All positions are from the tray's middle, x forward and y left, in mm.
- The tray carries a robot's computer (0.62 kg) and its power board side by side, above the motor driver.
- It lies on four 12 mm pillars with M6 threads, at x = -55 and 35, y = ±92.
- Computer: M3 at x = ±50, y = 13 and 127.
- Power board: M3 at x = ±55, y = -130 and -10.
- Both need about 6 mm of air beneath them.
- The rear wall is at x = -118; leave 40 for cables. The side walls are at y = ±178.
- Jolts from door sills; a closed, dry base.
- 500 a year.

The outermost board holes are 257 mm apart across the robot but the pillars only 184, so the tray has to be stiff along its length, also where it overhangs. A flat sheet would drum at every sill. I fold the two long edges down into lips 14 mm deep, which lets 1.5 mm DC01 do the job, laser-cut and zinc plated.

At 140 × 280 the sheet leaves at least 10 mm from any board hole's centre to an edge, and 48 mm to the rear wall for the cables. Turning the lips down keeps the top open for plugs from all sides.

Eight 4.2 mm holes take pressed-in M3 standoffs, 8 mm long, which stand 6.5 above the sheet and give the boards their air. The fitter then needs no loose spacers. The four pillar holes are 7 mm, so the tray drops on even if the pillars stand slightly out of true.

The part in CadQuery (millimetres):

```python
"""Board tray, drawn where it sits in the robot: its middle is at x = -150, y = 0, and the sheet's underside at z = 243 above the ground."""

import cadquery as cq

SHEET = 1.5
FLOOR_T = 3
CLEAR = {3: 3.4, 4: 4.5, 5: 5.5, 6: 6.6, 10: 11}  # clearance holes, ISO 273
CLINCH = {3: (4.2, 6.3, 1.5), 4: (5.4, 7.9, 2), 5: (6.4, 8.7, 2), 6: (8.7, 11, 4)}  # self-clinching nuts: hole, body, height
Z_FLOOR = 100
Z_SKIRT = Z_FLOOR + FLOOR_T
DRIVER_X = -160
PILLAR_L = 140
TRAY = (140, 280)
TRAY_X = -150
TRAY_LIP = 14
TRAY_Z = Z_SKIRT + PILLAR_L
COMPUTER_Y = 70
COMPUTER_HOLES = (100, 114)
POWER_BOARD_Y = -70
POWER_HOLES = (110, 120)


def grid(along, across, at=(0, 0)):
    """Four places at the corners of a rectangle."""
    return [(at[0] + i * along / 2, at[1] + j * across / 2) for i in (-1, 1) for j in (-1, 1)]


PILLARS = grid(90, 184, (DRIVER_X, 0))
COMPUTER_SCREWS = grid(*COMPUTER_HOLES, (TRAY_X, COMPUTER_Y))
POWER_SCREWS = grid(*POWER_HOLES, (TRAY_X, POWER_BOARD_Y))

top = TRAY_Z + SHEET
base = cq.Workplane("XY", origin=(TRAY_X, 0, top - TRAY_LIP))
inside = (
    base.box(TRAY[0] - 2 * SHEET, TRAY[1], TRAY_LIP - SHEET, centered=(True, True, False))
    .faces(">Z").edges("|Y").fillet(SHEET)
)
tray = (
    base.box(TRAY[0], TRAY[1], TRAY_LIP, centered=(True, True, False))
    .faces(">Z").edges("|Y").fillet(2 * SHEET)
    .cut(inside)
    .faces(">Z").workplane(origin=(0, 0, top))
    .pushPoints(PILLARS).hole(CLEAR[6] + 0.4)
    .faces(">Z").workplane(origin=(0, 0, top))
    .pushPoints(COMPUTER_SCREWS + POWER_SCREWS).hole(CLINCH[3][0])
)

result = tray
```
